A pool cleaner must land on its tracks when it is dropped into the water, so it needs lift high up on each side. This part gives at least 1.5 N of it, permanently, at 3 m depth in chlorinated water. It sits over two upright posts 170 mm apart, which taper from 14.8 mm across at their foot to 14 mm at their top, 33 mm higher. It rests on an 18.5 mm shoulder at the foot of each post, and ribs of the cover come down to the level of the posts' tops. Tubes and the cover leave 16 mm to each side of the posts' centre line and 17 mm beyond each post's centre. Each robot has two, which makes 40,000 a year.

Lift comes from volume, so I fill the room: a block 31 mm wide, 200 mm long and 33 mm high. Less its holes and rounded edges it displaces about 183 cm³, or 1.8 N, and the foam itself weighs little of that.

A hollow moulding would need a welded seam, and one leak would sink it. Closed-cell foam has no single cavity to flood, so I have it expanded in a shut mould. It must be polypropylene bead foam (EPP) of 60 g/l, which bears chlorinated water. At 3 m depth the water presses on it with 0.03 MPa, about a tenth of what squeezes this foam by a quarter; a soft polyethylene foam could give too much. The block weighs 11 g, or 0.11 N, which leaves 1.7 N of lift. Squeeze and soaked-up water may together take 0.19 N of that, a tenth of the block's volume. A long soak of samples at that pressure has yet to show that they take less. The sides draw in by 1.5 degrees to leave the mould, the corners have a 10 mm radius, and the top edge is rounded by 3 mm.

Two tapered holes, 15.4 mm at the bottom, follow the posts with about 0.3 mm all round. The block drops on by hand. The shoulders below and the cover's ribs above shut it in, so it needs no glue or screw.

The part in build123d (millimetres):

```python
"""Float. It is drawn at its height in the robot: its underside, on the posts' shoulders, is at z = 135, and the posts' centres are at x = 0, y = 8 and 178."""

import math
from build123d import *

WALL = 2.5
DRAFT = 1
TUB_TOP = 135
TOWERS, TOWER_TOP, TOWER_BORES = [(s * 100, y) for s in (-1, 1) for y in (8, 178)], 168, (19, 13.5, 9.8, 9)
FLOAT_W, FLOAT_END = 31, 15


class Turned(BasePartObject):
    """A body of revolution about z through the points (radius, z)."""

    def __init__(self, *points, mode=Mode.ADD):
        super().__init__(Solid.revolve(Face(Wire.make_polygon([(r, 0, z) for r, z in points])), 360, Axis.Z), mode=mode)


class Bore(Turned):
    """A cored hole, d across at mouth, that narrows by its draft toward floor; lead: a chamfer at the mouth."""

    def __init__(self, d, mouth, floor, draft=0, lead=0, mode=Mode.SUBTRACT):
        r, way = d / 2 - abs(floor - mouth) * math.tan(math.radians(draft)), math.copysign(lead, floor - mouth)
        super().__init__((0, mouth), *([(d / 2 + lead, mouth), (d / 2, mouth + way)] if lead else [(d / 2, mouth)]), (r, floor), (0, floor), mode=mode)


class Raised(BasePartObject):
    """A sketch extruded from the height root to tip, narrowing by its draft."""

    def __init__(self, sketch, root, tip, draft=0, mode=Mode.ADD):
        way, solids = Vector(0, 0, tip - root), []
        for face in sketch.faces():
            face = face.moved(Location((0, 0, root)))
            face = face if face.normal_at().dot(way) > 0 else -face
            solids.append(Solid.extrude_taper(face, way, draft) if draft else Solid.extrude(face, way))
        super().__init__(Compound(solids), mode=mode)


ends = [y for _, y in TOWERS[:2]]
with BuildPart() as block:
    with BuildSketch(mode=Mode.PRIVATE) as plan:
        with Locations((0, sum(ends) / 2)):
            RectangleRounded(FLOAT_W, ends[1] - ends[0] + 2 * FLOAT_END, 10)
    Raised(plan.sketch, TUB_TOP, TOWER_TOP, 1.5)
    fillet(block.edges().group_by(Axis.Z)[-1], 3)
    with Locations(*[(0, y) for y in ends]):
        Bore(TOWER_BORES[2] + 2 * WALL + 0.6, TUB_TOP, TOWER_TOP, DRAFT * 0.7)

result = block.part
```
